We need the pad between a pillow block and the sloping top edge of a pedestal wall. There are two in each welding positioner, 80 a year.

The wall is 25 mm thick and its edge slopes at 45°. It will be cut to suit your thickness, anywhere from 25 to 45 mm. The block's foot is 300 x 69.5 mm, its outer side flush with the wall's outer face to within 2 mm. Two M20 bolts on the foot's centreline, 120 mm either side of the middle, reach 28 mm below it. A 20 mm dowel in the middle reaches 15 mm below.

The worst load is 66 kN down the slope and 21 kN into the pad. A gear sector passes 75 mm inboard of the wall's outer face. The two pads of a machine must end up in one plane, although the pedestal is a weldment.

Flat bar is nearly this shape already, so the seat is sawn from S355 and welded to the wall's edge. It starts 5 mm over thickness. Both seats are then faced in one cut in the finished pedestal, because welding would pull apart anything machined before. The bolt holes are tapped and the dowel hole reamed in the same visit.

Finished, it measures 300 x 70 x 30 mm. The length matches the foot, and the width leaves 5 mm to the gear sector. At 30 mm thick, the bolts' 28 mm all find thread, 1.4 diameters. Their holes go right through the seat, along the wall's inner face.

Bolt friction alone may not hold the block. If it slipped, the dowel would press on its hole with 66,000 / (20 x 15) = 220 MPa. That is why the seat is S355 and not plain mild steel.

CAD program (CadQuery, mm):

```python
"""Pillow seat."""

import cadquery as cq

SEAT_L = 300
SEAT_W = 70
SEAT_T = 30
BLOCK_BOLT_X = 120
DOWEL_D = 20
DOWEL_SET = 15
REAM_STOCK = 0.4


def dowel_hole(depth, d=DOWEL_D):
    """Reamed blind hole for the ISO 2338 dowel, with the drill's point."""
    drill_d = d - REAM_STOCK
    return (
        cq.Workplane("XZ")
        .polyline(
            [
                (0, 0),
                (d / 2, 0),
                (d / 2, -depth),
                (drill_d / 2, -depth),
                (0, -depth - 0.3 * drill_d),
            ]
        )
        .close()
        .revolve(360, (0, 0), (0, 1))
    )


seat = (
    cq.Workplane("XY", origin=(0, 0, -SEAT_T))
    .box(SEAT_L, SEAT_W, SEAT_T, centered=(True, True, False))
    .faces(">Z")
    .workplane(origin=(0, 0, 0))
    .pushPoints([(-BLOCK_BOLT_X, 0), (BLOCK_BOLT_X, 0)])
    .hole(20)
    .cut(dowel_hole(DOWEL_SET))
)

result = seat
```
